A 44 mm long pinion sits on a 20 mm keyed gearbox shaft that ends 0.2 mm short of the pinion's face, and this part has to keep the pinion from creeping off, using the M6 thread in the shaft's end. The pinion's keyway reaches 12.8 mm from the shaft's axis, and the mating gear, whose tips pass 27.5 mm from that axis, is slid into mesh afterwards. The drive is spur-toothed, so the screw's own clamping force is the main load; it runs greased in a dry hull, and 200 are needed a year.

What matters is a flat, stiff bridge between a small screw head and a much larger bore. A 32 mm disc reaches 3.2 mm past the keyway, so it bears on an unbroken ring of the pinion's face, and it stays 11.5 mm inside the path of the mating gear's tips. The hole is 6.6 mm for the M6 screw.

It is 4 mm thick, in C45 steel. The shaft ends 0.2 mm short, so the screw clamps the pinion and not the shaft. I turn it from bar and face the second side in soft jaws, because faces out of parallel would bend the screw. The outer edges have 0.5 mm chamfers.

The model, in build123d:

```python
"""Pinion washer."""

from functools import cache
from math import hypot
from build123d import *

LEAD = 0.5
PINION_HUB_D = 32
WASHER_T = 4
CLEAR = {3: 3.4, 4: 4.5, 5: 5.5, 6: 6.6, 8: 9, 10: 11}  # ISO 273


def outline(*points, plane=Plane.XZ):
    """A closed sketch through points; a point with a third number is reached by an arc of that radius."""
    with BuildSketch(plane) as sketch:
        with BuildLine():
            for start, end in zip(points, [*points[1:], points[0]]):
                RadiusArc(start[:2], end[:2], end[2]) if len(end) == 3 else Line(start[:2], end)
        make_face()
    return sketch.sketch


def eased(*points):
    """A turned section through (r, z); a third number chamfers that corner."""
    corners = []
    for before, here, after in zip([points[-1], *points], points, [*points[1:], points[0]]):
        if len(here) == 2:
            corners.append(here)
            continue
        for other in (before, after):
            run = hypot(other[0] - here[0], other[1] - here[1])
            corners.append(tuple(here[i] + (other[i] - here[i]) * here[2] / run for i in (0, 1)))
    return corners


def drill(*groups):
    for holes in groups:
        with BuildPart() as cutter:
            revolve(holes.section(), Axis.Z)
        with Locations(*holes.at):
            add(cutter.part, mode=Mode.SUBTRACT)


def turned(section, *holes):
    with BuildPart() as piece:
        revolve(outline(*section), Axis.Z)
        drill(*holes)
    return piece.part


def washer_section(d, thread):
    return eased((CLEAR[thread] / 2, 0), (d / 2, 0, LEAD), (d / 2, WASHER_T, LEAD), (CLEAR[thread] / 2, WASHER_T))


PINION_WASHER_SECTION = washer_section(PINION_HUB_D, 6)


@cache
def make_pinion_washer():
    return turned(PINION_WASHER_SECTION)


result = make_pinion_washer()
```
